In an attic ladder's power arm this piece turns a spring's pull into a pull on the ladder. It swings on a 9 mm pivot pin. From that pin, a 6 mm rivet shank is clamped in it at x 400, y 0 mm, and it turns on an 8 mm pin at x -12.9, y -159.1 mm.

With the door shut, the first joint is pulled back toward the pivot with 270 N, at 26.5° to the line between them and 26 mm in front of this piece's middle plane; the spring balances that at the other joint. With the ladder down, the spring pulls its joint straight toward the pivot with 450 N, and a climber pulls the first joint away from the pivot with 500 N, parallel to the 400 mm line and again 26 mm in front of the middle plane. The attic is unheated, our tumbler takes nothing over 300 mm, and 50,000 a year are wanted.

The loads with the door shut or just ajar govern. Shut, the pivot hole sees 143 MPa in the lever's plane and 119 MPa sideways, before any bowing; with that I estimate 295 MPa, and about 20 MPa more just ajar, to be tested. S355 flat wire, 21 × 5.5 mm, keeps this below yield.

Two straight legs meeting at the pivot would put its hole in the bend. So the long leg runs 26.5 mm past the pivot before it turns, and the lever becomes a J. The bend is 116° on a 40 mm centre-line radius, about twice the bar's width, for bending on edge.

The pin holes are 9.2 and 8.2 mm, with 0.2 mm of play, and the clamped one is 6.2 mm. The lever is too long to tumble, so the wire is bought with rounded edges and the hole edges are coined 0.2 mm. The ends are cropped convex, 10 mm beyond the hole centres, and the piece is zinc plated.

CAD program (FreeCAD, mm):

```python
"""Lever."""

import FreeCAD as App
import Part
from FreeCAD import Vector

bar_w = 21
bar_t = 5.5
edge_r = 2  # the wire's edge is nearly a half round
crop_r = 16
coin = 0.2  # chamfer that presses the burr back at a hole
long_radius = 400
pivot_to_bend = 26.5
j_r = 40
j_angle = 116
short_leg = 113
lever_end = 10
hole_play = 0.2  # round a shank
run_play = 0.2  # round a shoulder
pivot_shoulder_d = 9
rivet_shoulder_d = 8
rivet_shank_d = 6
short_way = 180 + j_angle
z_axis = Vector(0, 0, 1)
j_centre = Vector(-pivot_to_bend, -j_r, 0)
short_frame = App.Placement(j_centre, App.Rotation(z_axis, short_way))
knee_eye = App.Placement(Vector(long_radius, 0, 0), App.Rotation())
spring_eye = short_frame * App.Placement(Vector(short_leg, -j_r, 0), App.Rotation())
pivot_bore, rivet_bore = pivot_shoulder_d + run_play, rivet_shoulder_d + run_play
rivet_hole = rivet_shank_d + hole_play
lever_holes = [(App.Placement(), pivot_bore), (spring_eye, rivet_bore), (knee_eye, rivet_hole)]


def scrap(eye, end):
    """What is cropped from a bar to leave a convex end, `end` beyond the hole at `eye`."""
    offcut = Part.makeBox(
        crop_r, 1.5 * crop_r, 2 * bar_t, Vector(end - crop_r / 2, -0.75 * crop_r, -bar_t)
    )
    kept = Part.makeCylinder(crop_r, 2 * bar_t, Vector(end - crop_r, 0, -bar_t))
    piece = offcut.cut(kept)
    piece.Placement = eye
    return piece


# both legs run crop_r past their eyes, to be cropped back to lever_end
long_bar = Part.makeBox(
    pivot_to_bend + long_radius + crop_r,
    bar_w,
    bar_t,
    Vector(-pivot_to_bend, -bar_w / 2, -bar_t / 2),
)
short_bar = Part.makeBox(
    short_leg + crop_r, bar_w, bar_t, Vector(0, -j_r - bar_w / 2, -bar_t / 2)
)
short_bar.Placement = short_frame
j_base = j_centre - Vector(0, 0, bar_t / 2)
bend = Part.makeCylinder(j_r + bar_w / 2, bar_t, j_base, z_axis, j_angle)
bend.rotate(j_centre, z_axis, 90)
bend = bend.cut(Part.makeCylinder(j_r - bar_w / 2, bar_t, j_base))
bar = long_bar.multiFuse([bend, short_bar]).removeSplitter()

# only the edges that run along the bar are longer than it is wide
bar = bar.makeFillet(edge_r, [e for e in bar.Edges if e.Length > 2 * bar_w])

for eye in (knee_eye, spring_eye):
    bar = bar.cut(scrap(eye, lever_end))
for eye, d in lever_holes:
    bar = bar.cut(Part.makeCylinder(d / 2, 2 * bar_t, eye.Base - Vector(0, 0, bar_t)))
bar = bar.removeSplitter()

# the holes' rims are the only closed edges
rims = [e for e in bar.Edges if len(e.Vertexes) == 1]
result = bar.makeChamfer(coin, rims)
Part.show(result)
```
